Design the plate that holds a robot's cable sockets at the back of its round foot.

- Datum: the foot's vertical axis and the tub floor.
- Fixing: two M8 threads in the tub floor, 376 mm behind the axis and 80 mm to either side.
- Around it: a drum of 431 mm inside radius. Its window is 196 mm wide and runs from 112 to 224 mm above the floor. All sockets must be reached through it.
- Power socket: body 108 × 34 mm, flange 140 × 43 mm, four M4 screws at 130 × 32 mm.
- Data socket: M16 stud with a nut behind, 27 mm hexagon.
- Earth: an M8 stud, which must have metal contact with the panel.
- Load: 200 N by hand when the power plug is pushed in.
- Damp, indoors. Yearly need: 600.

One bent sheet does this: a foot for the two floor screws and an upright face for the sockets. It is 4 mm S235, laser-cut, bent once with a 4 mm inner radius, and zinc-plated so that the earth stud has a conducting surface.

The face stands 416 mm behind the axis and is 200 mm wide. Its corners are then at √(416² + 100²) = 427.9 mm, 3.1 mm inside the drum. A bent part needs that room: a bend half a degree open leans the top, 240 mm up, out by 2.1 mm. A face 220 mm wide would have only 0.7 mm and would lean into the drum. The bend is therefore held to ±0.5°, which leaves 1 mm at worst, and 200 mm still holds the 140 mm flange.

The power socket sits 150 mm above the floor, low in the window, to keep the lever short. 200 N × 146 mm = 29 Nm on a 200 × 4 mm section gives 55 MPa at the bend. Its cut-out is 112 × 36 mm, and the M4 threads are tapped in the sheet, so no nuts are needed behind it. The data socket (195 mm up) and the earth stud (205 mm) sit above, clear of its flange. The foot is 62 mm deep and carries the two 9 mm holes.

The part in build123d (millimetres):

```python
"""Connector panel. The origin is on the tub floor, 416 behind the foot's axis; x points out to the back, z up."""

import math
from collections import namedtuple
from build123d import *

def facing(origin, axis, across=None):
    """A plane at origin whose normal is axis."""
    return Plane(origin, x_dir=across or ((0, 1, 0) if abs(axis[0]) > 0.9 else (1, 0, 0)), z_dir=axis)


def box(u0, u1, v0, v1, *radius):
    """The corners of a rectangle."""
    return [(u0, v0, *radius), (u1, v0, *radius), (u1, v1, *radius), (u0, v1, *radius)]


X = (1, 0, 0)
SIDE = Plane.XZ  # outlines in x and z; heights on it count toward -y
PITCH = {3: 0.5, 4: 0.7, 6: 1, 8: 1.25, 10: 1.5, 12: 1.75, 14: 2, 16: 2, 24: 3}
CLEARANCE = {3: 3.4, 4: 4.5, 6: 6.6, 8: 9, 10: 11, 12: 13.5, 14: 15.5, 16: 17.5, 24: 25}
Hole = namedtuple("Hole", "on d depth thread flat reamed", defaults=(0, False, False))  # on: its mouth, facing out; thread: depth tapped
Bolts = namedtuple("Bolts", "on spots size length grip")  # on: the face under the heads


def spot(on, u=0, v=0, height=0):
    return Plane(on.from_local_coords((u, v, height)), x_dir=on.x_dir, z_dir=on.z_dir)


def clear(bolts):
    return [Hole(spot(bolts.on, *s), CLEARANCE[bolts.size], bolts.grip + 1) for s in bolts.spots]


def thread(on, size, depth):
    return Hole(on, size, depth + 2 * PITCH[size], depth)


def tapped(bolts, through=0):
    depth = (through or bolts.length - bolts.grip) + 2 * PITCH[bolts.size]
    return [thread(spot(bolts.on, *s, -bolts.grip), bolts.size, depth) for s in bolts.spots]


def reaming(hole):
    return 0 if not hole.reamed else 0.2 if hole.d <= 13 else 0.5


def level(z):
    return Plane.XY.offset(z)


BRACKET_T = 4
BRACKET_FOOT = 62
PANEL_W = 200  # keeps the corners 3 clear of the drum; the bend is held to 90 degrees +-0.5
PANEL_H = 240
PANEL_BOLTS = Bolts(level(BRACKET_T), [(-40, -80), (-40, 80)], 8, 20, BRACKET_T)
MOTOR_INLET, DATA_INLET, EARTH_STUD = (-25, 150), (60, 195), (-25, 205)
INLET_BOLTS = Bolts(facing((5, *MOTOR_INLET), X), [(u, v) for u in (-65, 65) for v in (-16, 16)], 4, 10, 5)  # Han 24B bulkhead housing


def outline(corners):
    """A closed wire through corners (u, v), or (u, v, radius) where they are rounded."""
    points, runs = [Vector(*c[:2]) for c in corners], []
    for k, (corner, p) in enumerate(zip(corners, points)):
        if len(corner) < 3:
            runs.append([p])
            continue
        a, b = (points[k - 1] - p).normalized(), (points[(k + 1) % len(points)] - p).normalized()
        half = math.acos(a.dot(b)) / 2
        leg, sag = corner[2] / math.tan(half), corner[2] / math.sin(half) - corner[2]
        runs.append([p + a * leg, p + (a + b).normalized() * sag, p + b * leg])
    edges = []
    for run, after in zip(runs, runs[1:] + runs[:1]):
        if len(run) == 3:
            edges.append(Edge.make_three_point_arc(*run))
        if (after[0] - run[-1]).length > 1e-6:
            edges.append(Edge.make_line(run[-1], after[0]))
    return Wire(edges)


def slab(corners, low, high, on=Plane.XY, mode=Mode.ADD):
    """Extrudes an outline from low to high along the plane's normal."""
    return extrude(on.offset(low) * Face(outline(corners)), high - low, dir=on.z_dir, mode=mode)


def drilled(holes):
    tools = []
    for h in holes:
        r = (h.d - PITCH[h.d] if h.thread else h.d - reaming(h)) / 2
        mouth = [(h.d / 2, 0.5), *([(h.d / 2, -h.thread), (r, -h.thread)] if h.thread else [(h.d / 2, -h.depth)] if h.reamed else [])]
        profile = [(0, 0.5), *mouth, (r, -h.depth), (0, -h.depth - (0 if h.flat else 0.6 * r))]
        tools.append(h.on * Solid.revolve(Plane.XZ * Face(outline(profile)), 360, Axis.Z))
    add(tools, mode=Mode.SUBTRACT)


def angle_section(foot, height, t):
    """A sheet bent square with an inner radius of one thickness; its outer corner is the origin."""
    return [(-foot, 0), (0, 0, 2 * t), (0, height), (-t, height), (-t, t, t), (-foot, t)]


INLET_CUTOUT = box(MOTOR_INLET[0] - 56, MOTOR_INLET[0] + 56, MOTOR_INLET[1] - 18, MOTOR_INLET[1] + 18, 3)
PANEL_HOLES = [*tapped(INLET_BOLTS), Hole(facing((0, *DATA_INLET), X), 16.5, 6), thread(facing((0, *EARTH_STUD), X), 8, 8)]

with BuildPart() as panel:
    slab(angle_section(BRACKET_FOOT, PANEL_H, BRACKET_T), -PANEL_W / 2, PANEL_W / 2, SIDE)
    slab(INLET_CUTOUT, -10, 10, Plane.YZ, Mode.SUBTRACT)
    drilled(clear(PANEL_BOLTS) + PANEL_HOLES)

result = panel.part
```
